The rear half of a tilting camera head under a drone's nose. Origin on the tilt axis, z forward along the line of sight, mm.

Front half: a cup 16.5 wide and 10.5 high outside, corner radius 2.4, wall 1.15, open at z 0, where the halves are glued. It carries the front halves of two pivot pins, 3 thick, reaching x ±11.3; this part completes them. They turn in 3.2 bearings, each with a rubber friction ring beside the head.

Camera module: its board, 0.8 thick, fits the cup with 0.2 to spare all round. Ribs in the cup stop it at z 2.5; it must be held from behind. A ribbon, 8.5 x 0.3, leaves to the rear.

Surroundings: a roof 5.9 above the axis and a wall 8.5 behind it. The user tilts the head by hand from level to 60 degrees down. 200,000 a year.

When the head tilts, its back swings up under the roof. I therefore round the back about the tilt axis, at 5.2 mm radius, which leaves 0.7 mm at every angle.

The parting runs through the pins, so each half carries half of each pin and draws without undercuts. Their ends are chamfered 0.3 mm to pass the rubber rings.

A lip 1.7 mm high enters the cup with 0.075 mm a side. It lines the halves up for gluing, and its end holds the module's board against the ribs at z 2.5, so the camera needs no screws. The lip is about 1.1 mm thick, enough to reach under the board's edge.

Behind the board the inside is hollowed to 4.15 mm radius, leaving about 1 mm of wall at the rear. The ribbon leaves by a slot, 9 x 1.2 mm, in the middle of the back. Injection-moulded ABS glues well and takes this detail.

The model, in FreeCAD:

```python
"""Camera back."""

import math

import FreeCAD as App
import Part
from FreeCAD import Vector

WALL = 1.0
DRAFT = 1.0
RIB = 1.0
SLIP = 0.15  # clearance of trapped and glued seats
CAMERA_W = 16.5
CAMERA_H = 10.5
CAMERA_CORNER = 2.4
CAMERA_WALL = 1.15
CAMERA_PIN_D = 3
CAMERA_PIN_X = 11.3
CAMERA_LIP = 1.7
RIBBON_WAYS = (16, 6)
RIBBON_PITCH = 0.5


def drafted(inset, z0, z1, angle=DRAFT):
    """The camera plan stands at z0 and narrows toward z1."""
    slope = abs(z1 - z0) * math.tan(math.radians(angle))
    return Part.makeLoft([camera_plan(inset, z0), camera_plan(inset + slope, z1)], True, True)


def bevelled(inset, z0, z1, bevel):
    """A straight form whose far edge is chamfered."""
    form = Part.Face(camera_plan(inset, z0)).extrude(Vector(0, 0, z1 - z0))
    rim = [e for e in form.Edges if abs(e.BoundBox.ZMin - z1) < 1e-4 and abs(e.BoundBox.ZMax - z1) < 1e-4]
    return form.makeChamfer(bevel, rim)


def camera_plan(inset, z):
    radius = CAMERA_CORNER - inset
    x, y = CAMERA_W / 2 - CAMERA_CORNER, CAMERA_H / 2 - CAMERA_CORNER
    centres = [(x, y), (-x, y), (-x, -y), (x, -y)]
    arcs = [
        Part.makeCircle(radius, Vector(cx, cy, z), Vector(0, 0, 1), 90 * i, 90 * (i + 1))
        for i, (cx, cy) in enumerate(centres)
    ]
    edges = []
    for i, arc in enumerate(arcs):
        following = arcs[(i + 1) % 4]
        start = arc.valueAt(arc.LastParameter)
        end = following.valueAt(following.FirstParameter)
        edges += [arc, Part.makeLine(start, end)]
    return Part.Wire(edges)


def half_pins():
    """The lower half of the pins, with chamfered ends."""
    x, r, c = CAMERA_PIN_X, CAMERA_PIN_D / 2, 0.3
    profile = Part.makePolygon([
        Vector(-x, 0, 0),
        Vector(x, 0, 0),
        Vector(x, r - c, 0),
        Vector(x - c, r, 0),
        Vector(-x + c, r, 0),
        Vector(-x, r - c, 0),
        Vector(-x, 0, 0),
    ])
    return Part.Face(profile).revolve(Vector(0, 0, 0), Vector(-1, 0, 0), 180)


def barrel(radius, length):
    """A cylinder along X, centred on the origin."""
    return Part.makeCylinder(radius, length, Vector(-length / 2, 0, 0), Vector(1, 0, 0))


def make_room():
    inset = CAMERA_WALL + RIB + SLIP
    z_mid, z_low = -3.3, -CAMERA_H / 2  # below z_mid the round floor has already cut off the corners
    slope = math.tan(math.radians(DRAFT))
    x_mid = CAMERA_W / 2 - inset - (CAMERA_LIP - z_mid) * slope
    x_low = CAMERA_W / 2 - inset - (CAMERA_LIP - z_low) * slope
    y = -CAMERA_H / 2
    ends = Part.makePolygon([
        Vector(-x_mid, y, z_mid),
        Vector(x_mid, y, z_mid),
        Vector(x_low, y, z_low),
        Vector(-x_low, y, z_low),
        Vector(-x_mid, y, z_mid),
    ])
    lower = Part.Face(ends).extrude(Vector(0, CAMERA_H, 0))
    floor = barrel(CAMERA_H / 2 - WALL - 0.1, CAMERA_W)
    upper = drafted(inset, CAMERA_LIP, z_mid).common(floor)
    return upper.fuse(lower.common(floor)).removeSplitter()


def make_camera_back():
    back = drafted(0, 0, -CAMERA_H / 2 - 1)
    back = back.common(barrel(CAMERA_H / 2 - 0.05, CAMERA_W + 2))
    back = back.fuse(half_pins()).removeSplitter()
    back = back.fuse(bevelled(CAMERA_WALL + SLIP / 2, 0, CAMERA_LIP, 0.2)).removeSplitter()
    back = back.cut(make_room())
    half = RIBBON_PITCH * (RIBBON_WAYS[0] + 2) / 2
    back = back.cut(Part.makeBox(2 * half, 1.2, CAMERA_H, Vector(-half, -0.6, -CAMERA_H)))  # way of the ribbon
    return back.removeSplitter()


result = make_camera_back()
Part.show(result)
```
